An optical encoder sits on the back of a small motor, where it gets knocked in handling and fitting. Design the guard that goes over it. Zero is the motor's rear face on the shaft's axis; y points up and z rearward.

- The encoder's board is 26.8 mm wide and runs from y = -19.9 to 24.7. Its cover and screw heads reach z = 15.6.
- A socket opens upward at y = 25.25. After the guard is on, a plug 12 mm wide and 7.2 mm deep goes in from above, centred at x = 0, z = 6.5.
- Two M2.5 threads in the rear face, at x = ±20.4, y = 8.5, are free for fixing.
- What is fixed to the face stays within 28.5 mm of the axis; the rest may reach 33 mm.
- Dry rooms, bare hands, no sharp corners at the fixing points.
- Quantity: 10,000 a year.

A thin shell that takes knocks, at 10,000 a year, is a job for sheet steel in a progressive die. I use DC01, 1 mm thick with 1 mm inside bends, zinc plated and yellow passivated.

The guard is a channel 30 mm wide and 18.5 mm deep, from y = -21 to 26.5. Inside it is 28 mm wide, which leaves 0.6 mm on each side of the board, and its back clears the screw heads by 1.9 mm. A flap closes the top, with a window of 13 x 8.2 mm that leaves 0.5 mm all round the plug. The lower end stays open. Reliefs at the top corners let the three bends fold without tearing.

Two feet 14 mm wide bend outward from the sides, with 2.9 mm holes over the threads. Their outer corners have a 4 mm radius, which keeps them within 27.5 mm of the axis and takes off the sharp points.

CAD program (build123d, mm):

```python
"""Encoder guard. The motor's rear face, zero in the brief, lies at z = 111.5 here."""

from build123d import *

HOUSING_REAR = 111.5
SCREW_CLEAR = 2.9
POST_H = 3
ENCODER_BOARD_T = 1
ENCODER_BOARD_Z = HOUSING_REAR + POST_H
ENCODER_BOARD_FACE = ENCODER_BOARD_Z + ENCODER_BOARD_T
GUARD_W, GUARD_TOP, GUARD_REAR, GUARD_T, GUARD_BEND = 30, 26.5, 130, 1, 1
WINDOW_W, WINDOW_L = 13, 8.2
GUARD_LOW, FOOT_X, FOOT_Y, FOOT_W, FOOT_END, FOOT_CORNER = -21, 20.4, 8.5, 14, 24.4, 4
ENCODER_PLUG_Z = ENCODER_BOARD_FACE + 2.5
GUARD_FLAP = GUARD_W / 2 - GUARD_T - GUARD_BEND - 0.2  # half the width of the top flap
GUARD_LIP = HOUSING_REAR + 0.3  # where the top flap ends

half, outer = GUARD_W / 2, GUARD_BEND + GUARD_T
tangent = GUARD_REAR - outer
with BuildPart() as guard:
    # Back and sides
    with BuildSketch(Plane.XZ.offset(-GUARD_LOW)) as channel:
        for inset, mode in ((0, Mode.ADD), (GUARD_T, Mode.SUBTRACT)):
            with Locations((0, GUARD_REAR - inset)):
                RectangleRounded(GUARD_W - 2 * inset, 40, outer - inset, align=(Align.CENTER, Align.MAX), mode=mode)
        with Locations((0, HOUSING_REAR)):
            Rectangle(40, 40, align=(Align.CENTER, Align.MAX), mode=Mode.SUBTRACT)
    extrude(amount=GUARD_LOW - GUARD_TOP)
    with Locations((0, GUARD_TOP - outer - GUARD_T, tangent - GUARD_T / 2)):  # corner reliefs
        Box(40, 10, 10, align=(Align.CENTER, Align.MIN, Align.MIN), mode=Mode.SUBTRACT)
    # Top flap with the window for the plug
    with BuildSketch(Plane.YZ):
        for inset, mode in ((0, Mode.ADD), (GUARD_T, Mode.SUBTRACT)):
            with Locations((GUARD_TOP - inset, GUARD_REAR - inset)):
                RectangleRounded(40, 40, outer - inset, align=(Align.MAX, Align.MAX), mode=mode)
        with Locations((GUARD_TOP - outer - GUARD_T, GUARD_LIP)):
            Rectangle(20, 20, align=(Align.MIN, Align.MIN), mode=Mode.INTERSECT)
    extrude(amount=GUARD_FLAP, both=True)
    with BuildSketch(Plane.XZ.offset(-GUARD_TOP)):
        with Locations((0, ENCODER_PLUG_Z)):
            RectangleRounded(WINDOW_W, WINDOW_L, 0.5)
    extrude(amount=GUARD_T, mode=Mode.SUBTRACT)
    # Feet
    with Locations((0, FOOT_Y, HOUSING_REAR)):
        Box(40, FOOT_W + 2 * GUARD_T + 0.4, 2 * (outer + GUARD_T / 2), mode=Mode.SUBTRACT)
    with BuildPart() as foot:
        with BuildSketch(Plane.XZ.offset(-FOOT_Y)):
            for inset, mode in ((0, Mode.ADD), (GUARD_T, Mode.SUBTRACT)):
                with Locations((half - GUARD_T + inset, HOUSING_REAR + inset)):
                    RectangleRounded(20, 20, outer - inset, align=(Align.MIN, Align.MIN), mode=mode)
            with Locations((FOOT_END, HOUSING_REAR + outer + GUARD_T)):
                Rectangle(20, 20, align=(Align.MAX, Align.MAX), mode=Mode.INTERSECT)
        extrude(amount=FOOT_W / 2, both=True)
        fillet(foot.edges().filter_by(Axis.Z).group_by(Axis.X)[-1], FOOT_CORNER)
        with Locations((FOOT_X, FOOT_Y, HOUSING_REAR)):
            Hole(SCREW_CLEAR / 2, 2 * GUARD_T)
        mirror(about=Plane.YZ)

result = guard.part
```
